Two M4 stainless screws, 11 mm apart, clamp the upright of a child's leg brace between two aluminium cheeks, and this part receives their ends on the side toward the leg. From the back face of the inner cheek, a round-ended recess 21.5 x 10.5 mm goes 1.5 mm deep, its end centres on the screws; the screws' tips reach 2.6 mm out of that face, and a plastic cuff lies 5 mm from it. Each screw is tightened to about 2.5 kN, may be undone many times, and must not need a spanner on this side; 20 parts a year, exposed to sweat.

Threads cut in the aluminium would wear with repeated use, and loose nuts would need a spanner in a 5 mm gap. One steel plate with both threads avoids both.

It is laser-cut from 4 mm stainless 304 sheet, then tapped M4 twice, 11 mm apart, and chamfered round one face. The 4 mm gives a thread length of one screw diameter. With 1.5 mm in the recess, the plate stands 2.5 mm out, so the screws end level with it to within 0.1 mm and the cuff keeps 2.5 mm of clearance.

The outline is a slot shape, 21 x 10 mm, which leaves 0.25 mm all round in the recess. The plate drops in easily, and the recess stops it from turning while the screws are driven from the far side. Stainless steel stands up to sweat, but dry stainless screws can seize in a stainless thread. Each time they go in, the threads are therefore cleaned and wetted with medium-strength thread locker, which also lubricates them. The round ends leave no sharp corner in the outline, but a square laser-cut rim would still be sharp on the face toward the leg, so a 0.3 mm chamfer runs round it. The plate fits the recess either way up, and must go in with the chamfered face toward the leg.

The model, in build123d:

```python
"""Nut plate.

Y is measured along the upright from the knee axis. Z = 0 is the face toward the leg; the back face of the inner cheek lies at Z = 2.5.
"""

from build123d import *

SHANK_SCREWS = (-47.5, -58.5)
NUT_PLATE_W = 10
NUT_PLATE_T = 4
EDGE = 0.3  # the chamfer round the face toward the leg


def nut_plate_outline(play=0.0):
    with BuildSketch() as outline:
        with Locations((0, sum(SHANK_SCREWS) / 2)):
            SlotCenterToCenter(SHANK_SCREWS[0] - SHANK_SCREWS[1], NUT_PLATE_W + play, rotation=90)
    return outline.sketch


with BuildPart() as plate:
    extrude(nut_plate_outline(), amount=NUT_PLATE_T)
    chamfer(plate.faces().sort_by(Axis.Z)[0].edges(), EDGE)
    with Locations(*[(0, y) for y in SHANK_SCREWS]):
        Hole(4 / 2)

result = plate.part
```
